- Carries a light-dependent resistor and two wire terminals inside a small snap-together block, and connects them.
- All positions are from the board's middle; front is -y.
- The housing is 23.4 mm square inside at this level. Ribs 1.2 wide support and hold the board at x = ±9.8, reaching in to about y = ±10 from the front and back walls.
- Two snap hooks of the cover pass down at the left and right: 4.5 wide, centred on y = 0, between the wall and x = ±10.4. They need room to flex.
- A locating key of the cover, 0.9 wide, passes at x = 0 from the front wall to y = -10.1. It must meet solid board if the cover is turned half round.
- Terminals stand at x = ±8. Each has two tails of 0.8 x 0.3 at y = ±3.35.
- The sensor's two 0.5 mm leads are 2.54 apart, centred on (0, 7.8).
- 5 V, a few milliamps; wires are pushed in from above by hand. 5,000 a year.

An etched FR4 board, 1.6 mm thick, carries the circuit and is stiff enough for wires pushed in by hand.

It is 23 mm square, which leaves 0.2 mm a side in the housing. The ribs then always bear on its edge.

Each side has a notch 5.6 mm wide and 1.85 mm deep, so a hook has about 0.5 mm at each edge and 0.75 mm behind it to flex. The notch still leaves about 1 mm of board beside the terminals' holes. A 2 mm slot in the front edge lets the key through. The back edge has none, so a reversed cover is stopped.

The terminals' holes are 1.3 mm for tails that measure 0.85 mm across their diagonal, and the sensor's are 0.9 mm for 0.5 mm leads. Both leave room for solder and quick placing. Corners have a 1 mm radius to clear those of the housing.

CAD program (build123d, mm):

```python
"""Light sensor board."""

import math
from build123d import *

PLAY = 0.1
BOARD_T = 1.6
SMALL = 26.5
SMALL_SIZE = (SMALL, SMALL)
BOARD_MARGIN, BOARD_R = 1.75, 1
NOTCH_W, NOTCH_DEEP = 5.6, 1.85  # in the board, for a hook to pass
KEY_NOTCH = 2  # in the board's front edge, for a fifth rib: a cap that is half a turn out does not shut
PAIR = [(-8, 0, 0), (8, 0, 0)]
CLIP_T = 0.3
TAIL_HOLE = 1.3
TAIL_ROOT, TAIL_R = 2.3, 0.9  # a tail's flat run from the terminal's middle, and the inner radius of its bend down into the board
TAIL_PITCH = 2 * (TAIL_ROOT + TAIL_R) + CLIP_T
LEAD_PITCH = 2.54
LEAD_HOLE = 0.9
LAMP_AT = (0, 7.8)


def level(start, end):
    """The sketch plane at height start that looks toward height end, and the sign of its y."""
    way = 1 if end > start else -1
    return Plane((0, 0, start), x_dir=(1, 0, 0), z_dir=(0, 0, way)), way


def rod(diameter, start, end, taper=0, at=((0, 0),), mode=Mode.ADD):
    """Circles at height start, extruded to height end, narrowing by taper."""
    plane, way = level(start, end)
    with BuildSketch(plane) as outline:
        with Locations(*[(x, way * y) for x, y in at]):
            Circle(diameter / 2)
    return extrude(outline.sketch, abs(end - start), taper=taper, mode=mode)


def inset(size, by):
    return size[0] - 2 * by, size[1] - 2 * by


def row(count, pitch):
    return [(k - (count - 1) / 2) * pitch for k in range(count)]


def pairs(places, pitch):
    """Two points for each place, along its own y."""
    return [(x + s * math.sin(math.radians(turn)), y - s * math.cos(math.radians(turn))) for x, y, turn in places for s in row(2, pitch)]


def legs(places, pitch=LEAD_PITCH):
    """Two points along x for each place."""
    return [(x + s, y) for x, y in places for s in row(2, pitch)]


size = SMALL_SIZE
terminals = PAIR
leads = legs([LAMP_AT])

outline = inset(size, BOARD_MARGIN)
with BuildPart() as board:
    with BuildSketch() as shape:
        Rectangle(*outline)
        with Locations((-outline[0] / 2, 0), (outline[0] / 2, 0)):
            Rectangle(2 * NOTCH_DEEP, NOTCH_W, mode=Mode.SUBTRACT)
        fillet(shape.vertices().filter_by(lambda v: abs(v.Y) > NOTCH_W or abs(v.X) < outline[0] / 2 - PLAY), BOARD_R)
        with Locations((0, -outline[1] / 2)):
            SlotOverall(2 * NOTCH_DEEP, KEY_NOTCH, rotation=90, mode=Mode.SUBTRACT)
    extrude(amount=BOARD_T)
    rod(TAIL_HOLE, 0, BOARD_T, at=pairs(terminals, TAIL_PITCH), mode=Mode.SUBTRACT)
    if leads:
        rod(LEAD_HOLE, 0, BOARD_T, at=leads, mode=Mode.SUBTRACT)

result = board.part
```
